- Closes each end of a magnet rotor and gives a place to correct its balance. Two a motor, 6,000 a year.
- Shaft seat: 36.06 mm diameter, no key here.
- In front, a shaft collar stands 4 mm from the core, and the plate fills that space. The same plate goes on the rear, where the seat runs 5 mm past the core.
- Core: 57.9 mm across. The magnets on it reach from radius 29 to 36 at their middles and 31.5 at their edges. They must not creep out endways.
- The magnets' flux must not be shorted across their ends.
- Stator bore: 74 mm.
- Rotor 3.2 kg, 3,000 rpm, up to about 120 °C.

A steel plate would bridge the magnets' ends, so this one is aluminium. It is a plain ring, turned from 6061-T6 tube, faced to 4 mm and drilled.

The bore is 36 mm, so the plate shrinks on by 0.06 mm. Aluminium grows faster than the steel shaft, but the grip lasts until 0.06 / (36 x 11.5e-6) = 145 K above room temperature, well past the working heat. The hoop stress at the bore stays below 0.06 / 36 x 70,000 = 117 MPa. On the circle of the drilled holes it is about 50 MPa, which the holes' edges raise about threefold, to some 160 MPa; 6061-T6 yields at 240 MPa or more.

At 68 mm across it covers most of each magnet's end and still clears the stator bore by 3 mm. A 0.5 mm chamfer on one face leads it onto the shaft.

Eight 5 mm holes on a 54 mm circle can take balance plugs. A steel one weighs 0.6 g and corrects about 17 g mm.

The model, in CadQuery:

```python
"""Balancing plate."""

import cadquery as cq

LEAD_IN = 0.5
CORE_SEAT = 36
POLES = 8
PLATE_D, PLATE_T, PLATE_PCD, PLATE_HOLE = 68, 4, 54, 5

plate = (
    cq.Workplane("XY")
    .circle(PLATE_D / 2)
    .circle(CORE_SEAT / 2)
    .extrude(PLATE_T)
    .faces("<Z")
    .edges()
    .chamfer(LEAD_IN)
    .faces(">Z")
    .workplane(origin=(0, 0, 0))
    .polarArray(PLATE_PCD / 2, 0, 360, POLES)
    .hole(PLATE_HOLE)
)

result = plate
```
